- Insulates the winding from one end of a motor's stator stack; the same part is wanted at both ends. Datum: stack end z = 0, shaft axis.
- Stack: ten poles 6 mm wide, 36° apart, the first at 90°. Pole shoes end 24.6 mm from the axis, the yoke begins at 35.5. Three 1.8 mm holes at radius 37.1, at 54°, 126° and 270°.
- Slot liners stand 1.5 mm out of the slots.
- Coils: 0.8 mm wire, rising to z = 6.6. They must not slip toward the rotor, radius 21.9.
- At one end, twenty 1 x 9 mm terminal pins, 37.1 mm out along every pole's line and 4.5 mm to each side of it. Each takes two wraps of wire, up to z = 8.7.
- Above the wraps lies a 1.6 mm circuit board, which the pins must pass through.
- Room: radii 22.8 to 39.5, up to z = 12.
- 70 V, up to 110 °C. 10,000 a year.

Winding tension and 110 °C ask for a stiff, flame-retardant plastic: PA6-GF30 V0, injection moulded, parted at the face on the stack, with 0.7° of draft.

A 1.5 mm plate covers each pole's end, level with the liners, and its long edges are rounded 0.6 mm for the wire. Cheeks 1.2 mm thick and 7 mm high stand at the pole shoes, taller than the coil, and keep the wire off the rotor. A ten-sided wall backs the coil at the yoke.

Twenty bosses have 0.95 mm holes, 4 mm deep, that grip the 1 mm pins. A pin then ends at z = 12, past the board. Three posts 9.5 mm high carry the board 0.8 mm above the wraps.

Pegs on both ends of the posts enter stack and board. Their uneven spacing allows one position only. As they are symmetrical about the vertical, the same moulding fits the other end turned over.

CAD program (build123d, mm):

```python
"""End insulator. It lies on the end of the stack; the liners stand up into its ten windows."""

from math import cos, radians, sin, tan
from build123d import *

CORE_DRAFT = 2
MOULD_DRAFT = 0.7
POLES = 10
POLE_W, SHOE_BACK, YOKE_IN = 6, 24.6, 35.5        # from the axis along a pole
POLE_ANGLE = 360 / POLES
LINER_OUT = 1.5
LINER_PLAY = 0.1
INSULATOR_PLATE, PLATE_EDGE, INSULATOR_H, INSULATOR_OUT = LINER_OUT, 0.6, 7, 37.1
CHEEK_T, CHEEK_W = 1.2, 12.4
POST_D = 3.4
POST_H = 9.5
PEG_D = 1.6
PEG_H = 2.2
PEG_ANGLES = (54, 126, 270)              # uneven, so that insulator and board go on one way only
TERMINAL_D = 1
TERMINAL_IN = 4
TERMINALS_APART = 9
TERMINAL_BOSS_D = 2.8
TERMINAL_GRIP = 0.05


def polar(angle, out, side=0):
    """The point that lies 'out' along a ray and 'side' to its left."""
    a = radians(angle)
    return out * cos(a) - side * sin(a), out * sin(a) + side * cos(a)


def lean(depth, angle):
    return depth * tan(radians(angle))


POLE_ANGLES = [90 + k * POLE_ANGLE for k in range(POLES)]
COIL_ENDS = [[polar(a, INSULATOR_OUT, s * TERMINALS_APART / 2) for s in (-1, 1)] for a in POLE_ANGLES]
TERMINALS = [end for ends in COIL_ENDS for end in ends]
PEGS = [polar(a, INSULATOR_OUT) for a in PEG_ANGLES]


def outline(corners):
    """A face from corners (x, y) or (x, y, radius)."""
    with BuildSketch() as face:
        with BuildLine():
            FilletPolyline([c[:2] for c in corners], radius=[c[2] if len(c) > 2 else 0 for c in corners], close=True)
        make_face()
    return face.sketch


def turned(profile):
    """A solid of revolution about z from corners (r, z) or (r, z, radius)."""
    with BuildPart() as solid:
        with BuildSketch(Plane.XZ):
            add(outline(profile))
        revolve(axis=Axis.Z)
    return solid.part


def drafted(corners, start, end, angle):
    """A prism on these corners from z = start to z = end, narrowing by its draft."""
    with BuildPart() as prism:
        with BuildSketch(Plane.XY.offset(start)):
            add(outline(corners))
        extrude(amount=end - start)
        draft(prism.faces().sort_by(Axis.Z)[1:-1], Plane.XY.offset(start), angle if end > start else -angle)
    return prism.part


def box_corners(x0, x1, y0, y1, radius=0):
    return [(x0, y0, radius), (x1, y0, radius), (x1, y1, radius), (x0, y1, radius)]


def core_pin(d, mouth, tip, angle=CORE_DRAFT, radius=0):
    """The room that a drafted core pin leaves, d across at its mouth."""
    return turned([(0, mouth), (d / 2, mouth), (d / 2 - lean(abs(tip - mouth), angle), tip, radius), (0, tip)])


def decagon(out):
    return [polar(k * POLE_ANGLE, out / cos(radians(POLE_ANGLE / 2))) for k in range(POLES)]


wall_in, cheek_out = YOKE_IN + LINER_PLAY, SHOE_BACK - LINER_PLAY
with BuildPart() as plate:
    add(drafted(box_corners(cheek_out - CHEEK_T / 2, wall_in + 0.5, LINER_PLAY - POLE_W / 2, POLE_W / 2 - LINER_PLAY), 0, INSULATOR_PLATE, MOULD_DRAFT))
    fillet(plate.faces().sort_by(Axis.Z)[-1].edges().filter_by(Axis.X), PLATE_EDGE)
with BuildPart() as insulator:
    # Outer wall
    add(drafted(decagon(INSULATOR_OUT), 0, INSULATOR_H, MOULD_DRAFT))
    add(drafted(decagon(wall_in + lean(INSULATOR_H, MOULD_DRAFT)), INSULATOR_H, 0, MOULD_DRAFT), mode=Mode.SUBTRACT)
    # A plate over each pole's end, with a cheek that keeps the wire off the rotor
    with PolarLocations(0, POLES, 90):
        add(plate.part)
        add(drafted(box_corners(cheek_out - CHEEK_T, cheek_out, -CHEEK_W / 2, CHEEK_W / 2), 0, INSULATOR_H, MOULD_DRAFT))
    # Bosses for the terminal pins, and the posts that carry the board
    with Locations(*TERMINALS):
        add(core_pin(TERMINAL_BOSS_D, 0, INSULATOR_H, MOULD_DRAFT))
        add(core_pin(TERMINAL_D - TERMINAL_GRIP, INSULATOR_H, INSULATOR_H - TERMINAL_IN, 0), mode=Mode.SUBTRACT)
    with Locations(*PEGS):
        add(core_pin(POST_D, 0, POST_H, MOULD_DRAFT))
        add(core_pin(PEG_D, POST_H, POST_H + PEG_H, 1, 0.6))
        add(core_pin(PEG_D, 0, -PEG_H, 1, 0.6))

result = insulator.part
```
